An acrylic camera dome has to be held on the front flange of an underwater housing. With the flange's face as datum, the dome has a rim 104 mm across and 5 mm thick, and above it a 90 mm skirt that turns into a hemisphere 8 mm up. Under the rim a 2 mm O-ring stands 0.4 mm proud of its groove. The flange is 126 mm across, with six M3 threads on a 114 mm circle. At depth the sea presses the dome onto the flange by itself; near the surface this part must keep the O-ring squeezed, take knocks, and neither crack the acrylic nor hide the camera's view. 100 are made each year.

Acrylic cracks under a tight screw, so the screws should clamp metal and not plastic. The ring has a recess 104.4 mm across and 5.05 to 5.1 mm deep, drawn at 5.075, for a dome ordered with its rim held to 5 ± 0.05 mm. Even over the thickest rim it seats on the flange just as it reaches the rim, and further tightening adds nothing to the acrylic.

A recess of exactly 5 mm would leave nothing for tolerances: under a rim 0.05 mm too thick, the ring would never seat and the screws would clamp the acrylic after all. The price of the deeper one is that the O-ring can lift the dome by 0.15 mm at most near the surface, where it keeps at least 0.25 mm of squeeze, an eighth of its cord. At depth the sea puts the dome down on its face, and the squeeze is the full 0.4 mm.

Above the recess a lip 4.9 mm thick reaches in to a 91 mm bore, half a millimetre clear of the skirt all round. The ring is 10 mm high in all, only 2 mm above the dome's centre, so it stays out of a forward view.

All of it is round apart from six 3.4 mm holes, so it is turned from 6061 and drilled. Between holes and recess 3.1 mm of metal remains. The outside matches the flange's 126 mm.

The part in build123d (millimetres):

```python
"""Dome ring."""

from math import cos, radians, sin
from build123d import *

CLEAR = {2.5: 2.9, 3: 3.4, 4: 4.5, 5: 5.5, 6: 6.6}
BREAK = 0.5  # chamfer on the outer edges
FLANGE_D = 126
FLANGE_PCD = 114
DOME_R = 45
DOME_RIM = (104, 5)
RECESS_H = DOME_RIM[1] + 0.075  # 5.05 to 5.1 over a rim of 5 +/- 0.05, so that the screws never clamp the acrylic
CAP_T = RING_T = 10


def outline(corners, plane=Plane.XY):
    """A polygon through (x, y) or (x, y, corner radius)."""
    with BuildSketch() as sketch:
        with BuildLine():
            Polyline([c[:2] for c in corners], close=True)
        make_face()
        for corner in corners:
            if len(corner) > 2 and corner[2]:
                fillet(sketch.vertices().sort_by_distance((*corner[:2], 0))[0], corner[2])
    face = sketch.sketch.face()
    return plane * Sketch([face if face.normal_at().Z > 0 else -face])


def section(points):
    """Half the section of a turned piece, as (radius, z)."""
    return outline(points, Plane.XZ)


def polar(radius, count, start=0, centre=(0, 0)):
    turns = [radians(start + 360 * k / count) for k in range(count)]
    return [(centre[0] + radius * cos(t), centre[1] + radius * sin(t)) for t in turns]


def rim(d, top, low=0):
    """The outside of a disc, with both edges broken."""
    return [(d / 2 - BREAK, top), (d / 2, top - BREAK), (d / 2, low + BREAK), (d / 2 - BREAK, low)]


FLANGE_BOLTS = polar(FLANGE_PCD / 2, 6, 30)
RING_INSIDE = [(DOME_RIM[0] / 2 + 0.2, 0), (DOME_RIM[0] / 2 + 0.2, RECESS_H), (DOME_R + 0.5, RECESS_H), (DOME_R + 0.5, RING_T)]

with BuildPart() as ring:
    revolve(section(rim(FLANGE_D, RING_T) + RING_INSIDE), Axis.Z)
    with Locations(FLANGE_BOLTS):
        Hole(CLEAR[3] / 2)

result = ring.part
```
